A laser rangefinder on a satellite's front wall must look 18° inward, towards the axis along which another craft approaches. This piece sets that angle. Its datum is the point on the wall where the rangefinder is centred. Two M4 screws come from behind, 18 mm to either side of the datum in the plane of the tilt, and stand 5 mm out of the wall. The rangefinder weighs 250 g and has a flat foot, 72 mm long in the plane of the tilt and 46 mm wide. Two M3 screws pass through it, 17 mm to either side of its centre across the tilt, and reach 10 mm beyond the foot. Its lead leaves at the centre and goes through the wall. Launch brings 11 g; stray reflections near the optics are unwelcome. Two a year.

Two pieces a year justify neither a casting nor much milling. A strip of 6061 with one face bevelled at 18° gives the angle, and each wedge is a 46 mm length sawn off it. Holes are drilled and tapped in a jig.

The base is 68 mm long, so the slope measures 71.5 mm and carries practically the whole 72 mm foot. The height is 17 mm at the middle, 6 mm at the thin end and 28 mm at the thick one.

The thin side sets that height. The M4 hole there needs 6 mm of thread and is 8.1 mm deep with its run-out, under 11.1 mm of metal, so over 2 mm remain above it. The M3 holes stand square to the slope with 11 mm of thread. A 12 mm hole through the middle passes the lead.

The load is only 27 N at 11 g. Black anodising keeps reflections down.

CAD program (build123d, mm):

```python
"""Rangefinder wedge."""

from collections import namedtuple
from functools import cache
from math import radians, tan
from build123d import *

DOWN = (Align.CENTER, Align.CENTER, Align.MAX)
FLIP = Rot(0, 180, 0)
PITCH = {3: 0.5, 4: 0.7, 5: 0.8, 6: 1, 8: 1.25, 10: 1.5}
Holes = namedtuple("Holes", "places d depth through thread reamed sink fine", defaults=(True, 0, False, 0, 0))


def above(spots, z=0):
    return [Pos(x, y, z) for x, y in spots]


def below(spots, z=0):
    return [Pos(x, y, z) * FLIP for x, y in spots]


def pitch_of(holes):
    return holes.fine or PITCH[holes.d]


def blind(places, screw, thread):
    return Holes(places, screw, thread + 3 * PITCH[screw], False, thread)


RANGEFINDER = (72, 46, 30)
OPTIC_SPOTS = {"Camera": [(0, -28), (0, 28)], "Rangefinder": [(-18, 0), (18, 0)]}
TOE_IN, TOE_H, TOE_HALF, RANGE_SCREWS = 18, 17, 34, [(0, -17), (0, 17)]
TOE_SEAT = Pos(0, 0, TOE_H) * Rot(0, TOE_IN, 0)
TOE_SECTION = [(-TOE_HALF, 0), (TOE_HALF, 0)] + [(s * TOE_HALF, TOE_H - s * TOE_HALF * tan(radians(TOE_IN))) for s in (1, -1)]
TOE_HOLES = [
    blind(below(OPTIC_SPOTS["Rangefinder"]), 4, 6), blind([TOE_SEAT * p for p in above(RANGE_SCREWS)], 3, 11), Holes([FLIP], 12, TOE_H + 3),
]


def drill(*sets):
    """Threads stand at their major diameter."""
    for holes in sets:
        with Locations(*holes.places):
            Cylinder((holes.d - (pitch_of(holes) if holes.thread else 0)) / 2, holes.depth, align=DOWN, mode=Mode.SUBTRACT)
            if holes.thread:
                Cylinder(holes.d / 2, holes.thread, align=DOWN, mode=Mode.SUBTRACT)
            if holes.sink:
                Cone(0, holes.sink / 2, holes.sink / 2, align=DOWN, mode=Mode.SUBTRACT)


@cache
def make_rangefinder_wedge():
    with BuildPart() as piece:
        with BuildSketch(Plane.XZ):
            Polygon(*TOE_SECTION, align=None)
        extrude(amount=RANGEFINDER[1] / 2, both=True)
        drill(*TOE_HOLES)
    return piece.part


result = make_rangefinder_wedge()
```
